On a travelling carriage, the moving end of a cable chain and a clamp for its twelve leads need a support. This part joins both to the carriage's saddle.

Datum: the saddle's rear face (y = 0, rearward positive), the carriage's middle (x) and the underside of the chain's end (z = 0).
- Saddle: M4 threads at x = -15 and 45, z = -28.
- Chain end: 40 mm wide, centred at y = 78, lying on top. It is held by M3 countersunk screws at x = 4 and -11.
- Cable clamp: 90 x 16 mm, on a forward-facing surface at y = 100. M4 screws at x = 25 and 103, z = 78.
- Chain and leads put about 1 kg on it. The carriage brakes along x at 25 m/s².
- Screws must go in from one side, without a spanner behind.

200 a year; indoors.

Three faces at three places suggest one bent sheet: a flange down the saddle, a shelf for the chain and an upright for the clamp. I laser-cut it from 2 mm DC01 and bend it twice.

All three leaves run along x, the direction of travel, so the 25 N of braking lies in the plane of the sheet, where it is stiff. The weight bends the shelf: 10 N at 78 mm on a section of 137 x 2 mm gives about 9 MPa. Braking bends the flange more, since it acts 78 mm behind it: 25 N x 78 mm over the 60 mm between the screws pulls with about 33 N at one of them, 28 mm below the shelf. If only 30 mm of the flange's width carries that, it sees about 45 MPa. Both together stay well below the 140 MPa that DC01 bears before it yields.

The shelf is 100 mm deep, which leaves the chain 2 mm in front of the upright. The upright is 90 mm high, to reach the clamp. The flange hangs down 40 mm for its two 4.5 mm holes.

Pressed-in clinch nuts, two M3 and two M4, give threads that thin sheet can't, and no spanner is needed. Zinc plating suits them better than paint.

The model, in FreeCAD:

```python
"""Chain bracket."""

import math

import FreeCAD as App
import Part
from FreeCAD import Vector


def pm(half, about=0):
    """The two values that lie half to each side of about."""
    return (about - half, about + half)


def grid(first, second):
    return [(a, b) for a in first for b in second]


CLEAR = {3: 3.4, 4: 4.5, 5: 5.5, 6: 6.6, 8: 9.0}
CLINCH = {3: (4.2, 6.3, 1.5), 4: (5.4, 7.9, 2)}  # self-clinching nuts: hole, body, height
HEAVY_SHEET = 2
BODY_L = 646
BODY_W = 124
CHANNEL_Z = 22
CARRIAGE_START = 87
EAR_TOP = 100
X_POSE = 180
BEAM_Y = 716
BEAM_Z = 1304
X_CHAIN_RADIUS = 48
X_CHAIN_UPPER = 166
X_CHAIN_SCREWS = (10, 25)
X_LOOP = -208
X_CHAIN_Y = BEAM_Y - CHANNEL_Z
SADDLE_T = 12
BRACKET_X, BRACKET_DROP, BRACKET_HOLES = (-25, 112), 40, grid((-15, 45), [-28])  # carries the chain's moving end and a cable clamp
LOOP_X = 8
LOOP_Z = (1540, 1520)
CABLE_CLAMP_HOLES = grid(pm(39), [0])
CARRIAGE_AT = CARRIAGE_START + X_POSE - BODY_L / 2
SADDLE_FACE = BEAM_Y - EAR_TOP - SADDLE_T


def moved(points, *origins):
    return [(a + u, b + v) for u, v in origins for a, b in points]


def outline(points, x):
    """A face at x through square corners (y, z), or (y, z, radius) where they are rounded."""
    corners = []
    for before, p, after in zip([points[-1], *points[:-1]], points, [*points[1:], points[0]]):
        corner = Vector(x, p[0], p[1])
        radius = p[2] if len(p) > 2 else 0
        back = (Vector(x, before[0], before[1]) - corner).normalize() * radius
        ahead = (Vector(x, after[0], after[1]) - corner).normalize() * radius
        middle = corner + (back + ahead) * (1 - math.sqrt(0.5))
        corners.append((radius, corner + back, middle, corner + ahead))
    edges = []
    for (radius, start, middle, end), following in zip(corners, [*corners[1:], corners[0]]):
        if radius:
            edges.append(Part.Arc(start, middle, end).toShape())
        edges.append(Part.LineSegment(end, following[1]).toShape())
    return Part.Face(Part.Wire(edges))


def drill(part, places, way, d, depth):
    """Cuts holes that start at places and run along way."""
    return part.cut([Part.makeCylinder(d / 2, depth, place, way) for place in places])


CHAIN_TOP = BEAM_Z + BODY_W / 2 + 2 * X_CHAIN_RADIUS
X_CHAIN_END = [(X_LOOP + X_CHAIN_UPPER - s - CARRIAGE_AT, X_CHAIN_Y - SADDLE_FACE - SADDLE_T) for s in X_CHAIN_SCREWS]
BRACKET_NUTS = moved(CABLE_CLAMP_HOLES, (LOOP_X - CARRIAGE_AT, LOOP_Z[0] - CHAIN_TOP))


def make_chain_bracket():
    t = HEAVY_SHEET
    top = LOOP_Z[0] + 12 - CHAIN_TOP
    section = outline([
        (EAR_TOP, top),
        (EAR_TOP, 0, t),
        (0, 0, 2 * t),
        (0, -BRACKET_DROP),
        (t, -BRACKET_DROP),
        (t, -t, t),
        (EAR_TOP + t, -t, 2 * t),
        (EAR_TOP + t, top),
    ], BRACKET_X[0])
    part = section.extrude(Vector(BRACKET_X[1] - BRACKET_X[0], 0, 0))
    part = drill(part, [Vector(x, t, z) for x, z in BRACKET_HOLES], Vector(0, -1, 0), CLEAR[4], t)
    part = drill(part, [Vector(x, y, 0) for x, y in X_CHAIN_END], Vector(0, 0, -1), CLINCH[3][0], t)
    part = drill(part, [Vector(x, EAR_TOP, z) for x, z in BRACKET_NUTS], Vector(0, 1, 0), CLINCH[4][0], t)
    return part


result = make_chain_bracket()
Part.show(result)
```
